- Two of these join an upright winglet to a wing tip, inside a rounded fairing.
- Datum: the line where the planes of the two end ribs cross, at 90 degrees.
- Each rib: 8 mm aluminium, with its middle line 60 mm from the datum. Four M6 threads per elbow lie at 46 and 74 mm, ±19 mm along the chord.
- Room inside the fairing: 27 mm either side of the middle line.
- Side load on the winglet: 600 N, 364 mm above its root. Assume one elbow takes it all.
- A 3 mm lamp lead must pass along the chord.
- The fairing's halves meet over one elbow. M4 screws enter from outside the bend, 5 mm from each rib face and 8 mm either side of the split.
- Outdoors; 24 a year.

At the wing's middle line the moment is 600 x (364 + 60) = 254 N m. A quarter ring with radii of 34 and 86 mm follows the bend and fits the fairing. I mill it from 7075 block in two set-ups.

Two feet, 10 mm thick and 56 mm along the chord, carry the M6 screws. Pivoting on the foot's edge, the outer pair pulls 254,000/87 = 2.9 kN a screw. Between the feet an 8 mm web is enough: 52 mm deep, less a 16 mm hole, it sees 254,000/3,500 = 73 MPa, or about 100 MPa at the inside of the bend.

The hole lies in the middle of the web, where bending stress is least, and passes the lamp lead. M4 threads, 8 mm deep, sit in the outer ends of both feet for the fairing. They are on either side of the web, so one design serves at both positions and on both wings. Cross holes are drilled in a jig.

The model, in CadQuery:

```python
"""Elbow. Built lying down: x outboard, y up, z along the chord."""

import math
import cadquery as cq

CLEAR = {3: 3.4, 4: 4.5, 5: 5.5, 6: 6.6, 8: 9}  # ISO 273 medium
PITCH = {3: 0.5, 4: 0.7, 5: 0.8, 6: 1, 8: 1.25, 12: 1.75}
CORNER_R = 60  # centre line of the bend from wing to winglet
LOOM_D = 16
ELBOW_L = 56
ELBOW_HALF = 26
ELBOW_FOOT = 10
ELBOW_WEB = 8
ELBOW_SCREWS = [(y, r) for y in (-19, 19) for r in (-14, 14)]
FAIRING_SCREW_Y = 8
X = (1, 0, 0)
Y = (0, 1, 0)


def tap(at, along, d, depth):
    """A blind thread, with the tap drill's run-out and point below it."""
    core, end = (d - PITCH[d]) / 2, depth + 3 * PITCH[d]
    tip = end + core / math.tan(math.radians(59))
    thread = (
        cq.Workplane("XZ")
        .polyline([(0, 0), (d / 2, 0), (d / 2, depth), (core, depth), (core, end), (0, tip)])
        .close()
        .revolve(360, (0, 0), (0, 1))
    )
    place = cq.Location(cq.Plane(origin=at, normal=along))
    return cq.Workplane(obj=thread.val().moved(place))


inner, outer = CORNER_R - ELBOW_HALF, CORNER_R + ELBOW_HALF
diag = math.sqrt(0.5)

elbow = (
    cq.Workplane("XY")
    .moveTo(inner, 0)
    .lineTo(outer, 0)
    .threePointArc((outer * diag, -outer * diag), (0, -outer))
    .lineTo(0, -inner)
    .threePointArc((inner * diag, -inner * diag), (inner, 0))
    .close()
    .moveTo(CORNER_R * diag, -CORNER_R * diag)
    .circle(LOOM_D / 2)
    .extrude(ELBOW_L / 2, both=True)
)

middle, width = (outer + ELBOW_FOOT) / 2, outer - ELBOW_FOOT
for side in (1, -1):
    pocket = (
        cq.Workplane("XY", origin=(middle, -middle, side * ELBOW_WEB / 2))
        .rect(width, width)
        .extrude(side * ELBOW_L)
    )
    elbow = (
        elbow.cut(pocket)
        .cut(tap((ELBOW_FOOT / 2, -outer, side * FAIRING_SCREW_Y), Y, 4, 8))
        .cut(tap((outer, -ELBOW_FOOT / 2, side * FAIRING_SCREW_Y), (-1, 0, 0), 4, 8))
    )

wing_screws = (
    cq.Workplane("YZ")
    .pushPoints([(-CORNER_R + r, z) for z, r in ELBOW_SCREWS])
    .circle(CLEAR[6] / 2)
    .extrude(ELBOW_FOOT)
)
winglet_screws = (
    cq.Workplane("XZ")
    .pushPoints([(CORNER_R + r, z) for z, r in ELBOW_SCREWS])
    .circle(CLEAR[6] / 2)
    .extrude(ELBOW_FOOT)
)

result = elbow.cut(wing_screws).cut(winglet_screws)
```
